- A finger-operated arm that presses a syringe's barrel into a V on a bench pump.
- Datum: the axis of an upright steel stem, and the arm's underside.
- The stem ends in a knurled 7 mm length that reaches 21 mm up into the part and must never come loose.
- The barrel's crest runs square to the arm, 27.5 mm from the stem's axis. Barrels are 6.5 to 42 mm across.
- On the smallest barrels the arm sinks into a slot 19.5 mm wide.
- A spring pulls the stem down with 10 to 20 N. The user lifts the part 45 mm with two fingers, turns it a quarter and lets it rest on its underside.
- Wiped with water and 70% ethanol.
- 3,000 a year.

Two fingers have to lift up to 20 N, so the shape starts with the grip. It narrows to 13 mm between two finger hollows, under a cap 17.9 mm wide that the fingertips pull against. The top is slightly dished. The whole grip is 25.5 mm high, which also gives the stem its 21 mm of seat.

Glass-filled nylon suits the load and the wiping, and a mould forms grip and arm together, with two slides for the hollows. The seat is then drilled to 6.95 mm, so the stem's knurl bites.

The arm is 16 mm wide, which leaves 1.75 mm each side in the slot. It reaches 31 mm, 3.5 mm past the barrel's crest. It is cored from below behind 2.5 mm walls to avoid sinks, and the barrel bears on the two side walls. The arm's upper edges are rounded to 0.9 mm. In the grip the core stops at 22 mm, 1 mm past the seat. The point of a 118° drill is 2.1 mm long, so it cuts 1.1 mm into the roof, which still leaves 1.8 mm under the dish.

The part in build123d (millimetres):

```python
"""Clamp."""

from build123d import *

DRAFT = 1
RIB_DRAFT = 0.5
ARM_BACK, ARM_REACH, ARM_W, ARM_T, ARM_R = 9.5, 31, 16, 6.5, 0.9
GRIP_L, GRIP_H, GRIP_WAIST, CAP_W, CAP_T = 19.5, 25.5, 13, 18.5, 2
GRIP_CORE = 22  # 1 deeper than the stem's seat; the drill's point cuts 1.1 further, which isn't drawn
STEM_END_D = 7
STEM_SEAT = 6.95
STEM_IN = 21
WALL = 2.5
UP = (Align.CENTER, Align.CENTER, Align.MIN)


def span(u, v, radius=0):
    """A rectangle from u[0] to u[1] and from v[0] to v[1]."""
    with BuildSketch(mode=Mode.PRIVATE) as sketch:
        with Locations((sum(u) / 2, sum(v) / 2)):
            Rectangle(u[1] - u[0], v[1] - v[0])
        if radius:
            fillet(sketch.vertices(), radius)
    return sketch.sketch


def clamp_scoop():
    """The finger hollow in one side of the grip."""
    with BuildPart() as scoop:
        with BuildSketch(Plane.YZ.offset(-ARM_BACK - 3)) as section:
            add(span((GRIP_WAIST / 2, CAP_W), (ARM_T, GRIP_H - CAP_T + 0.5)))
            fillet(section.vertices().group_by(Axis.X)[0].sort_by(Axis.Y)[-1], 5)
        extrude(amount=GRIP_L + 10)
    return scoop.part


def clamp_room():
    with BuildPart() as room:
        with BuildSketch():
            add(span((STEM_END_D / 2 + WALL, ARM_REACH - WALL), (WALL - ARM_W / 2, ARM_W / 2 - WALL), 1))
            add(span((2 - ARM_BACK, -STEM_END_D / 2 - 1.9), (WALL - ARM_W / 2, ARM_W / 2 - WALL)))
        extrude(amount=ARM_T - 2, taper=DRAFT)
        with BuildSketch():
            add(span((STEM_END_D / 2 + 2, GRIP_L - ARM_BACK - 2), (WALL - GRIP_WAIST / 2, GRIP_WAIST / 2 - WALL)))
            Circle(STEM_SEAT / 2 - 0.25)
        extrude(amount=GRIP_CORE, taper=RIB_DRAFT)
    return room.part


with BuildPart() as grip:
    with BuildSketch(Plane.XY.offset(ARM_T)):
        add(span((-ARM_BACK + 1.3, GRIP_L - ARM_BACK), (-CAP_W / 2, CAP_W / 2), 2.5))
    extrude(amount=GRIP_H - ARM_T, taper=DRAFT)
    with Locations((GRIP_L / 2 - ARM_BACK, 0, GRIP_H + 39.4)):
        Cylinder(40, CAP_W, rotation=(90, 0, 0), mode=Mode.SUBTRACT)  # dished for the fingertip
    with BuildSketch(Plane.XZ):  # blends into the arm
        add(span((0, GRIP_L - ARM_BACK + 4.5), (ARM_T, ARM_T + 5)))
        with Locations((GRIP_L - ARM_BACK + 4.8, ARM_T + 5)):
            Circle(5, mode=Mode.SUBTRACT)
    extrude(amount=GRIP_WAIST / 2, both=True)
    add([clamp_scoop(), clamp_scoop().mirror(Plane.XZ)], mode=Mode.SUBTRACT)
with BuildPart() as clamp:
    with BuildSketch(Plane.XY.offset(ARM_T)):
        add(span((-ARM_BACK, ARM_REACH), (-ARM_W / 2, ARM_W / 2), 2.5))
    extrude(amount=-ARM_T, taper=DRAFT)
    fillet(clamp.edges().group_by(Axis.Z)[-1], ARM_R)
    add(grip.part)
    add(clamp_room(), mode=Mode.SUBTRACT)
    Cylinder(STEM_SEAT / 2, STEM_IN, align=UP, mode=Mode.SUBTRACT)

result = clamp.part
```
